Needed: a bumper that meets a wall before the propeller does, on a quadcopter of at most 100 g.

Origin: the rotor axis, in the face that lies against the pod; x outward, z away from the propeller (mm).
- The propeller sweeps a radius of 53.5. Its blades begin at z −13 and its hub at z −9.4; the blade tips reach z −21.5.
- Protection is wanted over 25° to each side of x.
- The pod's shaft tube, 6.1 across, comes through on the axis. Keys on it, 1.3 along x and 8.2 across at their root, have tapered to 1.17 and 8.07 at z 0, and reach z −2.
- One 1.4 × 5 mm screw at x 5.3 enters a boss that begins at z 1.2.
- It takes bumps at 1 m/s and falls of 1 m without breaking, and weighs as little as possible.
- The user can replace it with a screwdriver.
- 200,000 a year.

Bumps have to be absorbed by bending, so the material is PP, injection moulded.

A bow on two spokes covers the wanted sector with far less plastic than a ring. The bow's centre line has a radius of 58.5 mm and its outer edge reaches 60.2 mm, 6.7 mm beyond the blade tips. That lead holds only near level flight: the tips stand up to 20 mm above the bow, so they touch first when the quadcopter leans more than about 18° toward a wall. It keeps its full radius to about 31° on each side, then turns into the spokes through rounded corners.

The section is 3.4 × 2.2 mm with a groove 1.7 mm wide and 1.3 mm deep. This channel leaves walls of about 0.85 mm, which saves mass and cools evenly. Small cross ribs stop its sides from spreading. Upright walls would scrape along the mould as it opens, so all walls lean by 0.5°, at most 0.02 mm a side.

The hub fits over the tube and its keys, which take the turning force of a sideways bump. Their slot is 1.25 mm wide, which leaves 0.04 mm of play on each side, so they touch after little more than half a degree of turn. Together with the tube's play of 0.1 mm, that moves the guard about 0.15 mm at the screw, whose 1.8 mm hole allows 0.2 mm: the single screw only clamps. With a 1.4 mm slot and a 1.7 mm hole, keys and screw would both touch after 1.6° and share the force. The keys also meet a head-on bump before the tube does. The screw's head sits on a 1 mm floor, which leaves 2.8 mm of the screw in the boss, point included. Bump strength is still to be tested.

CAD program (CadQuery, mm):

```python
"""Guard. Its origin lies on the rotor axis, in the face that lies against the pod."""

import math
import cadquery as cq

DRAFT = 0.5
CLEAR_D = 1.8                               # wide enough for the keys to stop the guard before the screw does
GUARD_SCREW_R, GUARD_KEY = 5.3, (1.3, 8.2)  # its screw, and the keys on the tube that stop it turning
TUBE_D = 5.9
GUARD_R, GUARD_W, GUARD_H, GUARD_CORNER, GROOVE_W, GROOVE_DEPTH = 58.5, 3.4, 2.2, 5.5, 1.7, 1.3
SPOKE_V, SPOKE_ANGLE, GUARD_HUB_R, GUARD_HUB_BACK = 7.3, 30.5, 10.6, -4.4


def slope(degrees):
    return math.tan(math.radians(degrees))


def guard_sector(grow):
    """The face inside the centre line of spokes and bow, grown by so much."""
    spoke = slope(SPOKE_ANGLE)
    v = SPOKE_V + grow * math.hypot(1, spoke)
    far, back = GUARD_R + 10, GUARD_HUB_BACK + GUARD_W / 2 - grow
    points = [(back, v + back * spoke), (back, -v - back * spoke), (far, -v - far * spoke), (far, v + far * spoke)]
    return (
        cq.Sketch()
        .circle(GUARD_R + grow)
        .polygon([*points, points[0]], mode="i")
        .clean()
        .vertices(">Y or <Y")
        .fillet(GUARD_CORNER + grow)
        .reset()
    )


def guard_opening(grow):
    """The opening between hub, spokes and bow, grown by so much."""
    return (
        guard_sector(grow - GUARD_W / 2)
        .circle(GUARD_HUB_R - grow, mode="s")
        .clean()
        .vertices("<X")
        .fillet(2.5 + grow)
        .reset()
    )


def channel(shrink):
    """The groove between its cross ribs, shrunk by so much."""
    groove_out, groove_in = guard_sector(GROOVE_W / 2 - shrink), guard_sector(shrink - GROOVE_W / 2)
    groove = (
        groove_out
        .face(groove_in, mode="s")
        .circle(GUARD_HUB_R + 1 + shrink, mode="s")
        .parray(GUARD_R, -15, 30, 3)
        .rect(GUARD_W, 0.8 + 2 * shrink, mode="s")
        .reset()
    )
    for side in (1, -1):
        groove = (
            groove
            .push([(25, side * (SPOKE_V + 25 * slope(SPOKE_ANGLE)))])
            .rect(0.8 + 2 * shrink, GUARD_W, angle=side * SPOKE_ANGLE, mode="s")
            .reset()
        )
    return groove.clean()


def hub_core(shrink):
    """The recess in the hub, shrunk by so much."""
    return (
        cq.Sketch()
        .circle(GUARD_HUB_R - 1.2 - shrink)
        .rect(2 * GUARD_HUB_R, 11 - 2 * shrink, mode="i")
        .circle(TUBE_D / 2 + 0.8 + shrink, mode="s")
        .push([(GUARD_KEY[0] + 0.7 + shrink - GUARD_HUB_R, 0)])
        .rect(2 * GUARD_HUB_R, 2 * GUARD_HUB_R, mode="s")
        .reset()
        .clean()
    )


def hub_holes(shrink):
    """The holes for tube, keys and screw, shrunk by so much."""
    return (
        cq.Sketch()
        .circle(TUBE_D / 2 + 0.2 - shrink)
        .rect(GUARD_KEY[0] - 0.05 - 2 * shrink, GUARD_KEY[1] + 0.2 - 2 * shrink)      # the keys have tapered to 1.17 here
        .push([(GUARD_SCREW_R, 0)])
        .circle(CLEAR_D / 2 - shrink)
        .reset()
        .clean()
    )


def drafted(section, *levels):
    """The bodies through the outlines section(by) at their heights, (z, by); the draft from the first height on is added to by."""
    rings = []
    for z, by in levels:
        sketch = section(by + abs(z - levels[0][0]) * slope(DRAFT))
        faces = sorted(sketch, key=lambda face: face.Center().x + 9 * face.Center().y)     # in one order at all heights
        rings.append([face.outerWire().moved(cq.Location((0, 0, z))) for face in faces])
    return [cq.Solid.makeLoft(list(wires), True) for wires in zip(*rings)]


rim = [(0, 0), (0.4 - GUARD_H, 0), (-GUARD_H, 0.4)]         # chamfered on the propeller's side
body = drafted(lambda shrink: guard_sector(GUARD_W / 2 - shrink), *rim)
cuts = [*drafted(guard_opening, *rim),
        *drafted(channel, (0, 0), (-GROOVE_DEPTH, 0)),
        *drafted(hub_core, (-GUARD_H, 0), (-1, 0)),         # the hub is cored from the propeller's side
        *drafted(hub_holes, (0, 0), (-GUARD_H, 0))]
guard = cq.Workplane(obj=body[0])
for cut in cuts:
    guard = guard.cut(cut)

result = guard
```
